- Connects a crank pin to a rod on the other half of a hinged toy, and so opens and closes it.
- From the crank pin's centre, the rod's centre lies 36 mm away. Both are 2 mm steel and turn in the link.
- A collar on each side keeps it in its plane; the faces of the two collars are 2.4 mm apart.
- Pull: up to 28 N when someone presses on the toy. In normal running it is far less, at about 31 turns a minute.
- Played with indoors by children, who also fit it themselves. It should look like part of a wooden toy.
- 100,000 a year, delivered flat with the kit's wooden pieces.

With a 28 N pull and two plain holes, this can be a flat strip of 2 mm plywood, laser-cut in the same sheet as the other wooden pieces. The thickness leaves 0.2 mm of play to each collar.

The strip is 10.5 mm wide and 48.5 mm long with round ends. Across a hole, 8.25 x 2 mm of wood remains, so the pull makes 1.7 MPa there. The pin presses on the hole's wall with 28 / (2 x 2) = 7 MPa, which is the figure to watch for crushing. More than 5 mm of wood stands beyond each hole, against tearing out.

The holes are 2.25 mm, which gives 0.25 mm of running play without a bush. Both ends are alike, so a child can't fit it the wrong way round. A small stub on one edge is what remains of the bridge that holds it in the sheet.

CAD program (FreeCAD, mm):

```python
"""Link."""

import FreeCAD as App
import Part
from FreeCAD import Vector

PLY = 2
RUN_D = 2.25  # a shaft running in plywood
NIB_W, NIB_H = 0.8, 0.25  # the stubs of the bridges that hold a piece in the kit's sheet
LINK_CENTRES = 36
LINK_L, LINK_W, LINK_NIB = 48.5, 10.5, 22

r = LINK_W / 2
x1 = (LINK_CENTRES - LINK_L) / 2 + r
x2 = (LINK_CENTRES + LINK_L) / 2 - r

outline = Part.Wire([
    Part.LineSegment(Vector(x1, -r, 0), Vector(x2, -r, 0)).toShape(),
    Part.Arc(Vector(x2, -r, 0), Vector(x2 + r, 0, 0), Vector(x2, r, 0)).toShape(),
    Part.LineSegment(Vector(x2, r, 0), Vector(x1, r, 0)).toShape(),
    Part.Arc(Vector(x1, r, 0), Vector(x1 - r, 0, 0), Vector(x1, -r, 0)).toShape(),
])
link = Part.Face(outline).extrude(Vector(0, 0, PLY))

nib = Part.makeBox(NIB_W, 2 * NIB_H, PLY, Vector(LINK_NIB - NIB_W / 2, r - NIB_H, 0))
link = link.fuse(nib).removeSplitter()

for x in (0, LINK_CENTRES):
    link = link.cut(Part.makeCylinder(RUN_D / 2, PLY + 2, Vector(x, 0, -1)))

result = link
Part.show(result)
```
